This is the water vessel of a stove kettle, and everything else is fixed to it. Measured from the hob up its vertical axis: it stands on a 145 mm plate, and the spout's collar and two handle lugs seat on its outside, all hollowed to a ball of radius 100 mm centred 68 mm up. The spout's 45 mm spigot enters on a line through that centre, dipping 10.5° outward. Each lug, one above the spout and one opposite, takes two 4 mm rivets pointing at the centre, 9.5 mm either side of the spout's plane and 98 mm up on the lug's outer face, 103 mm from the centre. A neck ring of 126 mm outside diameter passes through the top, where the opening's edge is 120.5 mm up. It must boil 2.4 litres of drinking water, weigh no more than 1.3 kg and take 60 N upward at each lug. We need 1,000 a year from a coppersmith's workshop without deep-drawing dies.

The ball is given by the lugs and collar, so the free choices are the base, the shoulder and the wall. Copper spreads the plate's heat, and a 1.2 mm wall comes to about 1.1 kg. One disc is spun on a split mandrel, so no seam lies under water except round the fitted parts.

Below the ball the side runs on as a tangent cone to a flat 148 mm across, which covers the plate. The corner there has a 6 mm radius, five thicknesses, so the sheet can follow it. The 2.4 litres at the boil reach only about 90 mm up.

At 113 mm the ball ends in a crease of 4 mm radius, and a shallow cone rises to the opening. That is 127.2 mm wide at its upper edge and 126.5 mm at its lower: the neck passes with about 0.3 mm all round, and the mandrel comes out in pieces. The spout's hole is 45.5 mm and the rivet holes 4.2 mm, drilled square to the ball. The inside is tinned once all joints are made.

CAD program (CadQuery, mm):

```python
"""Body."""

from math import acos, atan2, cos, degrees, radians, sin, sqrt
import cadquery as cq

STRAP = 3  # handle and lugs: hard-rolled copper, Cu-DHP R290 (yields at 250 MPa), never annealed
WALL = 1.2
BELLY_R, BELLY_Z = 100, 68
BASE_R, BASE_FILLET = 78, 6
CREASE_Z, CREASE_FILLET = 113, 4
CREASE_R = sqrt(BELLY_R**2 - (CREASE_Z - BELLY_Z) ** 2)
NECK_R = 63
SHOULDER_R, SHOULDER_Z = NECK_R + 0.6, 120.5  # edge of the opening, which the neck ring passes freely
ROOT_DIP = 10.5
SPOUT_HOLE = 45.5
RIVET_HOLE = 4.2
RIVET_Y, RIVET_Z = 9.5, 98
RIVET_GRIP = WALL + STRAP + 0.1  # the inner head bridges the hollow of the wall


def way(angle):
    return cq.Vector(cos(radians(angle)), sin(radians(angle)))


def body_line(depth):
    """Points of the body (r, z), from the middle of the base to the neck, so deep in the wall."""
    centre = cq.Vector(0, BELLY_Z)

    # directions square to the lower cone and to the shoulder
    cone = degrees(acos(BELLY_R / sqrt(BASE_R**2 + BELLY_Z**2)) - atan2(BELLY_Z, BASE_R))
    shoulder = degrees(atan2(CREASE_R - SHOULDER_R, SHOULDER_Z - CREASE_Z))

    # centres of the fillets
    base_x = (BELLY_R - BASE_FILLET - (BASE_FILLET - BELLY_Z) * way(cone).y) / way(cone).x
    base = cq.Vector(base_x, BASE_FILLET)
    reach = (cq.Vector(CREASE_R, CREASE_Z) - centre).dot(way(shoulder)) - CREASE_FILLET
    belly_end = shoulder - degrees(acos(reach / (BELLY_R - CREASE_FILLET)))
    crease = centre + way(belly_end) * (BELLY_R - CREASE_FILLET)

    points = [
        cq.Vector(0, depth),
        base + way(-90) * (BASE_FILLET - depth),
        base + way((cone - 90) / 2) * (BASE_FILLET - depth),
        base + way(cone) * (BASE_FILLET - depth),
        centre + way(cone) * (BELLY_R - depth),
        centre + way((cone + belly_end) / 2) * (BELLY_R - depth),
        centre + way(belly_end) * (BELLY_R - depth),
        crease + way((belly_end + shoulder) / 2) * (CREASE_FILLET - depth),
        crease + way(shoulder) * (CREASE_FILLET - depth),
        cq.Vector(SHOULDER_R, SHOULDER_Z) - way(shoulder) * depth,
    ]
    return [(p.x, p.y) for p in points]


def root_plane(distance):
    """Square to the spout's root, so far from the belly's centre."""
    normal = cq.Vector(way(-ROOT_DIP).x, 0, way(-ROOT_DIP).y)
    return cq.Plane(cq.Vector(0, 0, BELLY_Z) + normal * distance, xDir=(0, 1, 0), normal=normal)


def rivet_planes(sides=(1, -1)):
    """On the outside of the lugs, one at each rivet."""
    x = sqrt((BELLY_R + STRAP) ** 2 - RIVET_Y**2 - (RIVET_Z - BELLY_Z) ** 2)
    spots = [cq.Vector(side * x, y, RIVET_Z) for side in sides for y in (-RIVET_Y, RIVET_Y)]
    return [cq.Plane(spot, xDir=(0, 1, 0), normal=spot - cq.Vector(0, 0, BELLY_Z)) for spot in spots]


outer, inner = body_line(0), body_line(WALL)
body = (
    cq.Workplane("YZ")
    .moveTo(*outer[0])
    .lineTo(*outer[1])
    .threePointArc(outer[2], outer[3])
    .lineTo(*outer[4])
    .threePointArc(outer[5], outer[6])
    .threePointArc(outer[7], outer[8])
    .lineTo(*outer[9])
    .lineTo(*inner[9])
    .lineTo(*inner[8])
    .threePointArc(inner[7], inner[6])
    .threePointArc(inner[5], inner[4])
    .lineTo(*inner[3])
    .threePointArc(inner[2], inner[1])
    .lineTo(*inner[0])
    .close()
    .revolve(360, (0, 0, 0), (0, 1, 0))
)

body = body.cut(cq.Workplane(root_plane(BELLY_R)).circle(SPOUT_HOLE / 2).extrude(-SPOUT_HOLE / 4))
for plane in rivet_planes():
    body = body.cut(cq.Workplane(plane).circle(RIVET_HOLE / 2).extrude(-2 * RIVET_GRIP))

result = body
```
